A transformer's laminated core must be earthed at exactly one place, to the frame tube behind it. The datum is an M6 tapped hole in the tube's flat top; its screw has a 14 mm washer. The core's sheets stand upright and parallel to the tube, and the gap between two of them lies 46 mm in front of the hole. Their upper edges are 22.5 mm below the tube's top. A packing squeezes the sheets together from 45 to 90 mm below it, and only there is contact sure. The connection is laid in while the sheets are loose and must not damage their coating. One is needed for each of 300 transformers a year.

Anything laid between core sheets forces them apart, so the strap has to be thin and wide. I use copper 25 × 0.8 mm, which gives 20 mm². It is laser cut, bent once, tumbled and tinned.

The upright leg reaches 90 mm down from the tube's top. That takes it through the whole height of the packing, where the clamped sheets pinch it. A leg ending 45 mm down would hang in loose sheets.

The other leg runs back across the tube and ends 9 mm past the centre of a 6.6 mm hole, which leaves the 14 mm washer fully on copper. The bend has an inside radius of 0.8 mm, equal to the thickness.

The corners at both ends are rounded to 2 mm and tumbling takes off the burr, because a sharp corner would scratch through the sheets' coating and join them.

CAD program (CadQuery, mm):

```python
"""Core earth strap. The core's one earth; the origin is its hole on top of the frame tube."""

import cadquery as cq

STRAP_Y = 71
STRAP_W = 25
STRAP_T = 0.8
STRAP_R = 0.8
STRAP_CORNER_R = 2
STRAP_DROP, STRAP_BOLT_Y, STRAP_END = 90, 117, 9  # it reaches down past a yoke packing, which pinches it
CLEAR = {6: 6.6, 8: 9, 10: 11, 12: 13.5}  # clearance holes

y = STRAP_Y - STRAP_BOLT_Y
outer, inner = y - STRAP_T / 2, y + STRAP_T / 2
strap = (
    cq.Workplane("YZ")
    .moveTo(outer, -STRAP_DROP)
    .lineTo(outer, -STRAP_R)
    .tangentArcPoint((inner + STRAP_R, STRAP_T), relative=False)
    .lineTo(STRAP_END, STRAP_T)
    .lineTo(STRAP_END, 0)
    .lineTo(inner + STRAP_R, 0)
    .tangentArcPoint((inner, -STRAP_R), relative=False)
    .lineTo(inner, -STRAP_DROP)
    .close()
    .extrude(STRAP_W / 2, both=True)
    .edges("(|Y and <Z) or (|Z and >Y)")
    .fillet(STRAP_CORNER_R)
    .faces(">Z")
    .workplane(origin=(0, 0, 0))
    .hole(CLEAR[6])
)

result = strap
```
